- **Job:** hold one axle bearing of a rail cart at a set distance under the frame.
- **Above:** the flat underside of a 40 mm square steel tube that runs fore and aft.
- **Below:** a P204 pillow block, hung upside down. Its foot is 127 x 38 mm and lies 40 mm under the tube, centred on it. Two M10 bolts, 95 mm apart along the tube, come up from below.
- **Nuts:** M10 flange nuts, 22.3 mm across and 9.2 mm high, are put on above the foot after welding and coating.
- **Load:** 1.4 kN upward from the bearing, with rider and full payload.
- **Place:** close to wet, gritty paving.
- **Quantity:** 1,200 a year.

A solid packer would leave no way to reach the nuts. A U with its legs up does: both sides stay open, and the nuts slide in sideways under the tube.

It is one strip of 4 mm S235, 38 mm wide like the bearing's foot, laser cut with two 11 mm holes and folded twice. The legs are 40 mm high and are welded to the tube.

At 146 mm the U is only 19 mm longer than the bearing's foot. The stiff foot therefore pushes up close to the legs, about 7.5 mm from their middle. Bending in the floor is 700 N x 7.5 mm / 101 mm³ = 52 MPa.

The nuts still clear the bends by 6 mm, so they sit flat.

The part in CadQuery (millimetres):

```python
"""Riser."""

import cadquery as cq

BLOCK_W = 38
BLOCK_BOLTS = 95
PLATE_T = 4
RISER_L, RISER_H = 146, 40
HOLE = {3: 3.4, 4: 4.5, 5: 5.5, 6: 6.6, 8: 9, 10: 11, 12: 13.5}  # clearance holes ISO 273

inside = (
    cq.Workplane("XY", origin=(0, 0, PLATE_T))
    .box(BLOCK_W, RISER_L - 2 * PLATE_T, RISER_H, centered=(True, True, False))
    .edges("|X and <Z")
    .fillet(PLATE_T)
)

riser = (
    cq.Workplane("XY")
    .box(BLOCK_W, RISER_L, RISER_H, centered=(True, True, False))
    .edges("|X and <Z")
    .fillet(2 * PLATE_T)
    .cut(inside)
    .faces("<Z")
    .workplane(origin=(0, 0, 0))
    .pushPoints([(0, -BLOCK_BOLTS / 2), (0, BLOCK_BOLTS / 2)])
    .hole(HOLE[10])
)

result = riser
```
